- Passes heat from a cartridge heater to nitrogen on its way to dry wafers.
- Two cores lie end to end in a barrel of 22 mm bore and 131 mm length; leave 1 mm for growth.
- The cartridge, 12.7 mm in diameter and 500 W, slides through both and must come out again.
- Gas: 135 l/min, measured at room pressure, flowing at about 2 bar; to be heated from 20 to 80 °C.
- It enters at one end of the barrel and leaves at the other.
- No particles, no loose burrs, nothing that corrodes.
- 240 a year.

Gas that ran straight along a smooth sleeve would pass 130 mm of hot metal. A helical groove makes it wind round the cartridge: eight turns per core, about 470 mm of path.

- Each core is 65 mm long, half of what the barrel offers after growth. That keeps the thin-walled piece short on the lathe.
- The groove is 6 mm wide and 3.35 mm deep at 8 mm lead, which leaves a 2 mm fin. The fin's 21.7 mm outside clears the barrel by 0.15 mm, so little gas takes the short way.
- The finished bore is 12.8 mm, close round the cartridge for heat yet free to slide. It is reamed after both cores are welded in, which lines them up. Each core can sit 0.15 mm off the barrel's axis, so it is first bored to 12.4 mm: that leaves the reamer 0.2 mm all round, and still 0.05 mm on the thin side of a core that sits off the axis. Cores bored to 12.8 mm at once would leave it nothing to cut, and their bores could stand 0.3 mm out of line, where the cartridge has only 0.1 mm of play.
- Where the groove runs out, the fin would end in a feather edge that could break off. It is milled back to a blunt end about 1 mm thick.
- 316L can be electropolished clean.

The part in FreeCAD (millimetres):

```python
"""Heater core. Two, tacked end to end and to the barrel's rear end, take the cartridge; the nitrogen winds through their groove and leaves at 80 C."""

import math
import FreeCAD as App
import Part
from FreeCAD import Vector

HEATER_NOSE_Y, HEATER_HEAD_Y, HEATER_BLOCK, HEATER_NOSE, HEATER_TUBE = 455, 610, 40, 20, (25, 22)
CARTRIDGE = (12.7, 155)
CORE_ROOT_D, CORE_LEAD, CORE_GROOVE, CORE_GROWTH = 15, 8, 6, 1
FIN_TRIM_D, FIN_TRIM_W, FIN_TRIM_DEPTH, FIN_TRIM_ARC = CORE_ROOT_D - 0.2, 6, 1.5, 28
BARREL_SEAT = (HEATER_TUBE[0] + 0.1, 3)
SIDES = (-1, 1)
BARREL_Y = HEATER_NOSE_Y + HEATER_NOSE / 2 - BARREL_SEAT[1]
BARREL = (*HEATER_TUBE, HEATER_HEAD_Y - HEATER_BLOCK / 2 + BARREL_SEAT[1] - BARREL_Y)
HEATER_CORE = (HEATER_TUBE[1] - 0.3, CARTRIDGE[0] - 0.3, (BARREL[2] - CORE_GROWTH) / 2)  # the bore is reamed to 12.8 once both cores are welded in


def corners(x0, x1, y0, y1):
    return [(x0, y0), (x1, y0), (x1, y1), (x0, y1)]


def centred(width, height, x=0, y=0):
    return corners(x - width / 2, x + width / 2, y - height / 2, y + height / 2)


def polar(radius, angle):
    return radius * math.cos(math.radians(angle)), radius * math.sin(math.radians(angle))


def helical_groove(radius, lead, turns, width, depth):
    """Whole turns of a right-hand square groove, rising from Z0."""
    profile = centred(2 * depth, width, radius)

    def point(corner, angle):
        return Vector(*polar(corner[0], angle), corner[1] + lead * angle / 360)

    def rail(corner, turn):
        curve = Part.BSplineCurve()
        curve.interpolate([point(corner, 360 * turn + step) for step in range(0, 361, 5)])
        return curve.toShape()

    faces = [
        Part.Face(Part.makePolygon([point(corner, angle) for corner in profile + profile[:1]]))
        for angle in (0, 360 * turns)
    ]
    for turn in range(turns):
        rails = [rail(corner, turn) for corner in profile]
        faces += [Part.makeRuledSurface(a, b) for a, b in zip(rails, rails[1:] + rails[:1])]
    shell = Part.makeShell(faces)
    shell.sewShape()
    return Part.makeSolid(shell)


def make_sleeve(outside, inside, length):
    base = Vector(0, 0, -length)
    return Part.makeCylinder(outside / 2, length, base).cut(Part.makeCylinder(inside / 2, length, base))


def fin_trim(side):
    """The slot along whose arc the fin is cut back to a blunt end of half its thickness, in the top (1) or bottom (-1) face of a core."""
    z, radius = min(0, side * HEATER_CORE[2]), (FIN_TRIM_D + FIN_TRIM_W) / 2
    tip = 360 * (z - side * CORE_GROOVE / 2) / CORE_LEAD
    middle, end = tip - side * FIN_TRIM_ARC / 2, tip - side * FIN_TRIM_ARC
    half = FIN_TRIM_W / 2
    inner, outer = radius - half, radius + half

    def point(r, angle, along=0):
        x, y = polar(r, angle)
        dx, dy = polar(along, angle + 90)
        return Vector(x + dx, y + dy, z)

    arcs = [
        Part.Arc(point(inner, tip), point(inner, middle), point(inner, end)),
        Part.Arc(point(inner, end), point(radius, end, -side * half), point(outer, end)),
        Part.Arc(point(outer, end), point(outer, middle), point(outer, tip)),
        Part.Arc(point(outer, tip), point(radius, tip, side * half), point(inner, tip)),
    ]
    return Part.Face(Part.Wire([arc.toShape() for arc in arcs]))


outside, _, length = HEATER_CORE
leads = math.ceil(length / CORE_LEAD)
groove = helical_groove(outside / 2, CORE_LEAD, leads + 1, CORE_GROOVE, (outside - CORE_ROOT_D) / 2)
core = make_sleeve(*HEATER_CORE).rotated(Vector(0, 0, 0), Vector(0, 0, 1), 30)
core = core.cut(groove.translated(Vector(0, 0, -leads * CORE_LEAD)))
for side in SIDES:
    core = core.cut(fin_trim(side).extrude(Vector(0, 0, -side * FIN_TRIM_DEPTH)))

result = core
Part.show(result)
```
